- Holds a stack of three motor amplifier boards upright in the elbow of a robot arm.
- Boards: 58 x 76 mm, on spacers at 49 x 67 mm with M3 studs 5 mm long. Datum: the centre of the spacers' seating plane.
- Housing: two posts with M4 threads 40 mm apart, parallel to the boards' 76 mm side. Their tops lie 35 mm from the datum along the boards' short side, and the threads 12 mm behind the seating plane.
- The housing is about 84 mm wide at the post tops.
- A 12 mm cable bundle runs behind the boards, through the datum's line and parallel to their short side. It needs a clip 23 mm from the datum, on the side away from the posts, whose M3 screw sits 10 mm beside the bundle's centre.
- The stack weighs about 0.2 kg and sees up to 10 N as the arm moves.
- 300 a year.

The post tops are square to the boards, so a sheet with one bend joins them: one leg behind the boards, one foot on the posts. It is laser-cut from DC01, bent and zinc-plated.

The upright leg is 64 x 76 mm, as wide as the boards and clear of the 84 mm housing. The foot is 18 mm long and points away from the boards. Its two M4 holes are 12 mm from the seating plane, with 6 mm of sheet beyond their centres.

At 2.28 mm the sheet takes about four and a half turns of M3 thread. The four spacers and the cable clip screw straight in, with no loose nuts to fall among live boards.

Strength is no issue. The 10 N acts 35 mm from the bend: 350 N mm / 66 mm³ = 5 MPa.

The part in FreeCAD (millimetres):

```python
"""Board bracket."""

import math

import FreeCAD as App
import Part
from FreeCAD import Vector

CLEARANCE = {3: 3.4, 4: 4.5, 5: 5.5, 6: 6.6, 8: 9, 10: 11}
WRIST_BOARD_Y = 4
BRACKET_Y, BRACKET_T, BRACKET_FOOT, BRACKET_HOLE, BRACKET_SCREWS = 39, 2.28, 18, 12, 40
CLIP_REACH = 10
BOARD = (58, 76, 1.6)
BOARD_SCREWS = (49, 67)
X, Z = Vector(1, 0, 0), Vector(0, 0, 1)


def corners_of(spacing):
    return [Vector(i * spacing[0] / 2, j * spacing[1] / 2, 0) for i, j in ((-1, -1), (1, -1), (1, 1), (-1, 1))]


def through_hole(place, d, axis):
    """A drill through the sheet, which starts at place and runs along axis."""
    return Part.makeCylinder(d / 2, BRACKET_T + 1, place - axis * 0.5, axis)


BRACKET_CLIP = Vector(BOARD[0] / 2 - 6, -CLIP_REACH, 0)


def bent_angle(heel, end, foot, width, t):
    """Sheet that lies from heel to end along X, with a foot bent up at the heel."""

    def point(x, z):
        return Vector(x, -width / 2, z)

    bend = 2 * t  # outer radius; the inner radius is t, about the same centre
    outer_mid = bend - bend * math.sqrt(0.5)
    inner_mid = bend - t * math.sqrt(0.5)
    edges = [
        Part.LineSegment(point(heel + bend, 0), point(end, 0)).toShape(),
        Part.LineSegment(point(end, 0), point(end, t)).toShape(),
        Part.LineSegment(point(end, t), point(heel + bend, t)).toShape(),
        Part.Arc(point(heel + bend, t), point(heel + inner_mid, inner_mid), point(heel + t, bend)).toShape(),
        Part.LineSegment(point(heel + t, bend), point(heel + t, foot)).toShape(),
        Part.LineSegment(point(heel + t, foot), point(heel, foot)).toShape(),
        Part.LineSegment(point(heel, foot), point(heel, bend)).toShape(),
        Part.Arc(point(heel, bend), point(heel + outer_mid, outer_mid), point(heel + bend, 0)).toShape(),
    ]
    return Part.Face(Part.Wire(edges)).extrude(Vector(0, width, 0))


heel = WRIST_BOARD_Y - BRACKET_Y
part = bent_angle(heel, BOARD[0] / 2, BRACKET_FOOT, BOARD[1], BRACKET_T)

# spacers and clip
holes = [through_hole(place, 3, Z) for place in [*corners_of(BOARD_SCREWS), BRACKET_CLIP]]
# screws
holes += [through_hole(Vector(heel, side * BRACKET_SCREWS / 2, BRACKET_HOLE), CLEARANCE[4], X) for side in (-1, 1)]

result = part.cut(holes)
Part.show(result)
```
